On a robot's wrist, this gear turns the hollow spindle that carries the hand, and also carries the claw's motor, which rolls along with it. Measure backward from the rear face of the bearing just ahead of it.
- Spindle: 25 mm, with a 5 mm key, 10 mm long. A circlip on it leaves 11.5 mm between itself and the bearing.
- Bearing: the inner ring is 32 mm across, and the outer ring stands still.
- Pinion: 21 teeth, module 1, 20°, 42 mm away, reaching from 1 to 13 mm.
- Motor flange: 54 mm across, open 37 mm wide in the middle, its front face at 11.5 mm, to be centred and held by four M3 screws on a 45 mm circle.
- Case bore: 68 mm.
- Torque: 14.5 N m rated, either way.
- Greased and sealed; 25 a year.

With 42 mm centres and 21 teeth opposite, the wheel gets 63 teeth and a 65 mm tip circle, which clears the case by 1.5 mm. The flanks work at about 860 MPa, so it is C45, hobbed and then induction-hardened 0.6 mm deep on the teeth only.

The rest of the shape comes from its two faces. At the front a 30 mm boss stands 1 mm proud, so that the wheel presses on the bearing's inner ring and never on the outer one. The keyway reaches 14.8 mm from the axis and the boss 15 mm, so a plain keyway would leave a leaf at most 0.2 mm thick, which could break off beside the bearing. It therefore runs out through the boss's rim, 5 mm wide and over the full 1 mm of its height. At the back a recess, 54 mm wide and 1.5 mm deep, centres the motor's flange and gives the circlip room. The four M3 threads lie in its floor.

Hardening moves the metal a little, so bore and recess are ground last. That keeps teeth, spindle and motor on one axis.

The part in build123d (millimetres):

```python
"""Roll wheel. z = 0 is its rear face, 13 mm behind the bearing, and +z points forward."""

import math
from build123d import *

SIDES = (1, -1)  # the two flanks of a tooth
MODULE = 1
WHEEL_TEETH = 63
GEAR_W = 12
BACKLASH = 0.08
MOTOR_FLANGE_D = 54
MOTOR_FLANGE_CIRCLE = 45
WHEEL_RECESS = 1.5  # centres the motor's flange
SPINDLE_D = 25
JOURNAL_D = SPINDLE_D + 0.01
ABUTMENT_D = 30
WHEEL_BORE = JOURNAL_D + 0.02
GEAR_KEY = (5, 10)
GEAR_KEYWAY_R = SPINDLE_D / 2 + 2.3


def outline(corners):
    """A closed outline through corners (x, y) or (x, y, radius)."""
    with BuildSketch(mode=Mode.PRIVATE) as sketch:
        with BuildLine():
            Polyline([c[:2] for c in corners], close=True)
        make_face()
        for x, y, radius in [c for c in corners if len(c) > 2 and c[2]]:
            fillet(sketch.vertices().sort_by_distance((x, y, 0))[0], radius)
    return sketch.sketch


def span(x0, x1, y0, y1, radius=0):
    """A rectangle given by its edges."""
    return outline([(x0, y0, radius), (x1, y0, radius), (x1, y1, radius), (x0, y1, radius)])


def holes(d, points):
    with BuildSketch(mode=Mode.PRIVATE) as sketch:
        with Locations(*points):
            Circle(d / 2)
    return sketch.sketch


def circle_of(d, count, start=0, centre=(0, 0)):
    """Points on a pitch circle."""
    angles = [math.radians(start + k * 360 / count) for k in range(count)]
    return [(centre[0] + d / 2 * math.cos(a), centre[1] + d / 2 * math.sin(a)) for a in angles]


def spur(teeth):
    """Involute teeth of 20 degrees, one of them on +x."""
    pitch, pressure = MODULE * teeth / 2, math.radians(20)
    base, root, tip = pitch * math.cos(pressure), pitch - 1.25 * MODULE, pitch + MODULE

    def half(r):
        a = math.acos(min(base / r, 1))
        return (math.pi * MODULE / 2 - BACKLASH) / (2 * pitch) + math.tan(pressure) - pressure - math.tan(a) + a

    def flank(r, side):
        return r * math.cos(half(r)), side * r * math.sin(half(r))

    low = max(base, root - 0.1)
    with BuildSketch(mode=Mode.PRIVATE) as tooth:
        with BuildLine():
            for side in SIDES:
                ThreePointArc([flank(r, side) for r in (low, (low + tip) / 2, tip)])
            Line(flank(tip, -1), flank(tip, 1))
            Polyline(flank(low, 1), flank(root - 1, 1), flank(root - 1, -1), flank(low, -1))
        make_face()
    with BuildSketch(mode=Mode.PRIVATE) as sketch:
        Circle(root)
        with PolarLocations(0, teeth):
            add(tooth.sketch)
    return sketch.sketch


STAND = (Align.CENTER, Align.CENTER, Align.MIN)
MOTOR_FLANGE_SCREWS = circle_of(MOTOR_FLANGE_CIRCLE, 4)

with BuildPart() as wheel:
    with BuildSketch():
        add(spur(WHEEL_TEETH))
    extrude(amount=GEAR_W)
    Cylinder(ABUTMENT_D / 2, GEAR_W + 1, align=STAND)  # touches the inner ring only
    Cylinder(MOTOR_FLANGE_D / 2, WHEEL_RECESS, align=STAND, mode=Mode.SUBTRACT)
    with BuildSketch():
        Circle(WHEEL_BORE / 2)
        add(span(0, GEAR_KEYWAY_R, -GEAR_KEY[0] / 2, GEAR_KEY[0] / 2))
        add(holes(3, MOTOR_FLANGE_SCREWS))
    extrude(amount=GEAR_W + 1, mode=Mode.SUBTRACT)
    with BuildSketch(Plane.XY.offset(GEAR_W)):  # the keyway runs out through the boss's rim, and leaves no thin leaf there
        add(span(0, ABUTMENT_D, -GEAR_KEY[0] / 2, GEAR_KEY[0] / 2))
    extrude(amount=1, mode=Mode.SUBTRACT)

result = wheel.part
```
